This end shield joins a fanless motor to its gear housing and carries the rotor's locating bearing. Positions are from the gear housing's face toward the motor.

- Gear housing: 80 mm register, 9 mm deep; four M6 studs on a 102 mm circle at 45°, standing out 17 mm, with nuts 7 mm high.
- Bearing 40 × 12 mm from 1 to 13 mm, held both ways. Shaft seal 30 × 7 mm from −11.5 to −4.5 mm.
- The motor frame begins at 41 mm: bore 106 mm, outline a 108 × 103 mm rounded square bulging to 118 mm.
- Four M5 screws at ±43.5, ±41 mm reach 7 mm into the shield.
- Winding ends, 92 mm across, begin at 52 mm.
- It carries about 10 kg of overhung motor and passes motor heat to the gear housing.
- Oil on one side, jet washing outside. 5,000 a year.

The bearing sits close to the winding. For a 70 K rise an aluminium seat would open about 0.03 mm more than the steel ring, so I use grey iron, which grows almost as steel does. It is sand-cast with a ring core round the neck, then turned.

Two flanges with an 80 mm neck between them give room for the nuts. The gap is 19 mm. The studs stand 8 mm into it, and the 11 mm beyond them lets a 7 mm nut in from the side.

Spigots of 79.98 and 105.98 mm centre the shield in the housing and the frame, and each has a groove for an O-ring. A 27 mm shoulder stops both the seal and the bearing, and a circlip groove locks the bearing.

The motor-side plate is 13 mm thick. The M5 holes end about 2.6 mm short of its outer face, so water has no way in along the screws.

The model, in CadQuery:

```python
"""Drive shield. Its own z is the motor's axis and runs toward the motor; its own y points up.

The gear housing's face lies at z = 139, and names that end in _X are places along z."""

import math
import cadquery as cq

SLIP = 0.02
LEAD_IN = 0.5
PITCH = {3: 0.5, 4: 0.7, 5: 0.8, 6: 1, 8: 1.25, 10: 1.5}
CLEARANCE = {3: 3.4, 4: 4.5, 5: 5.5, 6: 6.6, 8: 9, 10: 11}
MOTOR_BEARING = (17, 40, 12)  # 6203
BORE_CLIPS = {30: (1.2, 31.4, 1.3, 4.8, 3, 2), 35: (1.5, 37, 1.6, 5.4, 3.4, 2.5), 40: (1.75, 42.5, 1.85, 5.8, 3.9, 2.5),
              75: (2.5, 78, 2.65, 7.8, 6.6, 3)}  # DIN 472: thickness, groove, its width, lug, back, plier hole
MOTOR_SEAL = (17, 30, 7)
FLANGE_X = (125, 139)
FLANGE_D = 120
SPIGOT_D = 80
STUD_CIRCLE = 102
STUD = 6
SHIELD_FLANGE_X, SHIELD_NECK_D, SHIELD_EDGE, SHIELD_FILLET, PLATE_X = (FLANGE_X[1], 148), 80, 1.5, 3, 167
FRAME_X = (180, 372)
MOTOR_W, MOTOR_H, MOTOR_CORNER, MOTOR_BULGE_D, MOTOR_BLEND = 108, 103, 10, 118, 25
STATOR_D = 106
FRONT_BEARING_X = 140
HUB_D, HUB_X, SPIGOT_L, SHIELD_ROOM_D, SHIELD_ROOM_X, SHIELD_DISH_D = 50, 127, 7, 66, 158, 96
SPIGOT_GROOVE_D = 76.8
LIP_L = 7
LIP_PLAY = SLIP
LIP_GROOVE_D = 102.8
LIP_GROOVE_W = 2.7
LIP_GROOVE_AT = 3
SEAL_SHOULDER_D, SEAL_SHOULDER_X = 27, HUB_X + LEAD_IN + MOTOR_SEAL[2]
TIE = 5
TIE_AT = (43.5, 41)
TIE_THREAD = (8.3, 9.6)


def tan(degrees):
    return math.tan(math.radians(degrees))


def polar(radius, degrees):
    return radius * math.cos(math.radians(degrees)), radius * math.sin(math.radians(degrees))


def corners(x, y):
    return [(-x, -y), (x, -y), (x, y), (-x, y)]


def outline(points):
    """A polygon; a third number rounds that corner."""
    flat = [p[:2] for p in points]
    sketch = cq.Sketch().polygon([*flat, flat[0]])
    for x, y, radius in (p for p in points if len(p) == 3):
        sketch = sketch.reset().vertices(cq.selectors.NearestToPointSelector((x, y, 0))).fillet(radius)
    return sketch.reset()


def turned(points):
    """The body of revolution about z of a half section given as radius and height."""
    return cq.Workplane("XZ").placeSketch(outline(points)).revolve(360, (0, 0, 0), (0, 1, 0))


def tapped(size, depth, drilled=None, pitch=None):
    """The room of a blind tapped hole under z = 0: the thread, the tap drill's run-on and its point."""
    pitch = pitch or PITCH[size]
    core, drilled = (size - pitch) / 2, drilled or depth + 2 * pitch
    return turned([(0, 0), (size / 2, 0), (size / 2, -depth), (core, -depth), (core, -drilled), (0, -drilled - core * tan(20))])


STUDS = [polar(STUD_CIRCLE / 2, 45 + 90 * k) for k in range(4)]


def bore_groove(d, clip_at):
    """The groove of a bore circlip whose near face lies at `clip_at`; the clip bears on the groove's far flank."""
    thick, groove, wide, *_ = BORE_CLIPS[d]
    flank = clip_at + thick
    return [(d / 2, flank - wide), (groove / 2, flank - wide), (groove / 2, flank), (d / 2, flank)]


TIES = corners(*TIE_AT)


def motor_outline():
    """A rounded square with bulging sides, about the motor's axis."""
    return (
        cq.Sketch()
        .rect(MOTOR_W, MOTOR_H)
        .vertices()
        .fillet(MOTOR_CORNER)
        .reset()
        .circle(MOTOR_BULGE_D / 2)
        .clean()
        .reset()
        .vertices()
        .filter(lambda v: abs(math.hypot(v.X, v.Y) - MOTOR_BULGE_D / 2) < 0.01 and min(abs(v.X), abs(v.Y)) > 1)
        .fillet(MOTOR_BLEND)
        .reset()
    )


def lip(foot, way, d=STATOR_D - LIP_PLAY, groove_d=LIP_GROOVE_D, long=LIP_L):
    """The outline of a shield's spigot, from its foot to its tip, with the O-ring's groove."""
    r, middle = d / 2, LIP_GROOVE_AT
    steps = [(r, 0), (r, middle - LIP_GROOVE_W / 2), (groove_d / 2, middle - LIP_GROOVE_W / 2), (groove_d / 2, middle + LIP_GROOVE_W / 2),
             (r, middle + LIP_GROOVE_W / 2), (r, long - LEAD_IN), (r - LEAD_IN, long)]
    return [(radius, foot + way * z) for radius, z in steps]


def shield_bore():
    """The drive shield's bore from the gear side: seal seat, shoulder, bearing seat and circlip groove."""
    seal, shoulder, seat = MOTOR_SEAL[1] / 2, SEAL_SHOULDER_D / 2, MOTOR_BEARING[1] / 2
    return [(seal + LEAD_IN, HUB_X), (seal, HUB_X + LEAD_IN), (seal, SEAL_SHOULDER_X), (shoulder, SEAL_SHOULDER_X), (shoulder, FRONT_BEARING_X), (seat, FRONT_BEARING_X),
            *bore_groove(MOTOR_BEARING[1], FRONT_BEARING_X + MOTOR_BEARING[2]), (seat, SHIELD_ROOM_X - LEAD_IN), (seat + LEAD_IN, SHIELD_ROOM_X)]


def shield_nose():
    """The drive shield's outside on the gear side: hub, spigot and flange."""
    face = SHIELD_FLANGE_X[0]
    return [(HUB_D / 2 - LEAD_IN, HUB_X), (HUB_D / 2, HUB_X + LEAD_IN), (HUB_D / 2, face - SPIGOT_L), *lip(face, -1, SPIGOT_D - SLIP, SPIGOT_GROOVE_D, SPIGOT_L)[::-1],
            (FLANGE_D / 2 - LEAD_IN, face), (FLANGE_D / 2, face + LEAD_IN)]


def shield_room():
    """The drive shield's hollow toward the winding."""
    return [(SHIELD_ROOM_D / 2, SHIELD_ROOM_X, 3), (SHIELD_ROOM_D / 2 + 1, PLATE_X + 7, 3), (SHIELD_DISH_D / 2 - 0.5, PLATE_X + 7, 3), (SHIELD_DISH_D / 2, FRAME_X[0] + LIP_L)]


face, back = SHIELD_FLANGE_X
shield = (
    cq.Workplane("XY", origin=(0, 0, PLATE_X))
    .placeSketch(motor_outline())
    .extrude(FRAME_X[0] - PLATE_X)
    .faces("<Z")
    .edges()
    .fillet(2)
)
shield = shield.union(
    turned([(0, HUB_X), *shield_nose(), (FLANGE_D / 2, back, SHIELD_EDGE), (SHIELD_NECK_D / 2, back, SHIELD_FILLET), (SHIELD_NECK_D / 2, PLATE_X, SHIELD_FILLET),
            (SHIELD_NECK_D / 2 + 5, PLATE_X), *lip(FRAME_X[0], 1), (0, FRAME_X[0] + LIP_L)])
)
shield = shield.cut(turned([(0, HUB_X), *shield_bore(), *shield_room(), (0, FRAME_X[0] + LIP_L)]))
shield = shield.cut(
    cq.Workplane("XY", origin=(0, 0, face)).pushPoints(STUDS).circle(CLEARANCE[STUD] / 2).extrude(back - face)
)
tie_hole = tapped(TIE, *TIE_THREAD)
for x, y in TIES:
    shield = shield.cut(tie_hole.translate((x, y, FRAME_X[0])))

result = shield
```
